The screen head of a delivery robot needs a rear housing that closes it and meets the neck. Measure from the centre of the glass. The front housing ends 57 mm behind the glass, 181 × 283 mm outside and centred 5 mm high, with a rebate inside its rim, 1.2 mm wide and 2.2 mm deep, which leaves 1.3 mm of wall outside it; its four screw pillars end 28 mm behind the glass at ±79, ±88 mm. The neck's flat bracket lies 70 mm behind the glass, with M4 screws at ±40 mm, 63 and 91 mm below centre. They thread into a 4 mm steel plate, 94 × 228 mm and centred 13 mm high, inside the housing, which takes pushes on the screen and has two more threads at ±38 mm, 118 mm up. A 16 mm cable socket sits 25 mm to the right, as one faces the screen, and 77 mm down. A 110 × 72 mm board, centred 5 mm low, rests 58 mm behind the glass on holes 102 × 64 mm apart. It is used indoors; 2,000 a year.

The housing is a shallow tray with long bosses, which one mould makes in a single straight draw. PC-ABS, moulded in colour, is tougher than ABS at those bosses. Walls are 2.5 mm, with 0.6° draft on the sides and an 8 mm radius round the back.

The neck screws pass through 4.5 mm holes and clamp the flat back between bracket and steel plate, so a push on the screen does not hang on plastic threads.

Four hollow bosses run forward to the front housing's pillars. Each screw drops down a 7 mm well and bears on a 2.5 mm floor near the joint, so a short 13 mm screw reaches. A 2 mm lip enters the front housing's rebate and aligns the two halves.

Four posts lift the board 9.5 mm off the inner face, which clears the 4 mm plate. They take thread-forming screws in 2.4 mm holes.

The model, in build123d:

```python
"""Head back."""

import math
from build123d import *

HEAD_FLARE = 10
HEAD_W, HEAD_H, HEAD_R = 180, 272, 38
FRAME_D = 57
HEAD_D = 70
HEAD_WALL = 2.5
HEAD_DRAFT = 0.6
HEAD_LIP = (1.3, 2)  # rebate between frame and back
HEAD_SCREWS = [(x, y) for x in (-79, 79) for y in (-88, 88)]
HEAD_JOINT = -28
NECK_SCREWS, NECK_HOLE = [(x, y) for x in (-40, 40) for y in (-91, -63)], (25, -77)
SPINE_SCREWS = [(-38, 118), (38, 118)]
SCREEN_BOARD, SCREEN_BOARD_Y, SCREEN_BOARD_Z = (110, 72), -5, -58
BOARD_EDGE = 4
Z = Vector(0, 0, 1)
CUT = Mode.SUBTRACT


def tan(degrees):
    return math.tan(math.radians(degrees))


def grid(dx, dy, x=0, y=0):
    """The corners of a rectangle about x, y."""
    return [(x + i * dx / 2, y + j * dy / 2) for i in (-1, 1) for j in (-1, 1)]


def turn(before, corner, after):
    """The start, middle and end of the arc that rounds a corner (x, y, radius)."""
    p, radius = Vector(corner[:2]), corner[2] if len(corner) > 2 else 0
    if not radius:
        return [p]
    a, b = (Vector(before[:2]) - p).normalized(), (Vector(after[:2]) - p).normalized()
    half = math.acos(a.dot(b)) / 2
    return [p + a * (radius / math.tan(half)), p + (a + b).normalized() * (radius / math.sin(half) - radius), p + b * (radius / math.tan(half))]


def outline(corners, plane=Plane.XY):
    """A sketch through corners (x, y) or (x, y, radius), which faces along the plane's normal."""
    turns = [turn(corners[k - 1], p, corners[(k + 1) % len(corners)]) for k, p in enumerate(corners)]
    edges = []
    for here, following in zip(turns, turns[1:] + turns[:1]):
        if len(here) == 3:
            edges.append(Edge.make_three_point_arc(*here))
        if (following[0] - here[-1]).length > 1e-6:
            edges.append(Edge.make_line(here[-1], following[0]))
    face = Face(Wire(edges))
    return plane.location * (face if face.normal_at().Z > 0 else -face)


def oblong(width, height, radius, plane=Plane.XY, at=(0, 0)):
    x, y = at
    return outline([(x + i * width / 2, y + j * height / 2, radius) for i, j in ((1, -1), (1, 1), (-1, 1), (-1, -1))], plane)


def level(z):
    return Plane.XY.offset(z)


def pin(at, way, d, length, draft=0):
    """A round boss or hole, d across at its start, which widens by its draft."""
    plane = Plane(Vector(at), z_dir=way)
    return Solid.make_cone(d / 2, d / 2 + length * tan(draft), length, plane) if draft else Solid.make_cylinder(d / 2, length, plane)


def head_section(inset, z):
    """The head is widest where frame and back meet; its top rises toward the back."""
    less, rise = inset + (abs(z + FRAME_D) - FRAME_D) * tan(HEAD_DRAFT), min(-z, FRAME_D) * tan(HEAD_FLARE)
    return oblong(HEAD_W - 2 * less, HEAD_H - 2 * less + rise, HEAD_R - less, level(z), (0, rise / 2))


def back_body(inset):
    """The head's back, or the room in it."""
    with BuildPart() as body:
        loft([head_section(inset, z) for z in (-HEAD_D + inset, -FRAME_D)])
        fillet(body.edges().group_by(Axis.Z)[0], 8 - inset)
    return body.part


SCREEN_SCREWS = grid(SCREEN_BOARD[0] - 2 * BOARD_EDGE, SCREEN_BOARD[1] - 2 * BOARD_EDGE, 0, SCREEN_BOARD_Y)


def back_bosses():
    floor = -HEAD_D + 1.5
    return [pin((x, y, HEAD_JOINT), -Z, 10.4, HEAD_JOINT - floor, 0.7) for x, y in HEAD_SCREWS]


floor = -HEAD_D + HEAD_WALL
with BuildPart() as back:
    add(back_body(0))
    add(back_body(HEAD_WALL), mode=CUT)
    extrude(head_section(HEAD_LIP[0] + 0.15, -FRAME_D) - head_section(HEAD_WALL, -FRAME_D), HEAD_LIP[1])
    add(back_bosses())
    add([pin((x, y, HEAD_JOINT - 2.5), -Z, 7, 45, 0.7) for x, y in HEAD_SCREWS], mode=CUT)
    add([pin((x, y, HEAD_JOINT), -Z, 3.9, 2.5) for x, y in HEAD_SCREWS], mode=CUT)
    add([pin((x, y, -HEAD_D), Z, 4.5, HEAD_WALL) for x, y in NECK_SCREWS + SPINE_SCREWS], mode=CUT)
    add([pin((x, y, SCREEN_BOARD_Z), -Z, 5.8, SCREEN_BOARD_Z - floor, 1) for x, y in SCREEN_SCREWS])
    add([pin((x, y, SCREEN_BOARD_Z), -Z, 2.4, SCREEN_BOARD_Z - floor, -0.5) for x, y in SCREEN_SCREWS], mode=CUT)
    add(pin((*NECK_HOLE, -HEAD_D), Z, 16.2, HEAD_WALL), mode=CUT)  # GX16 socket

result = back.part
```
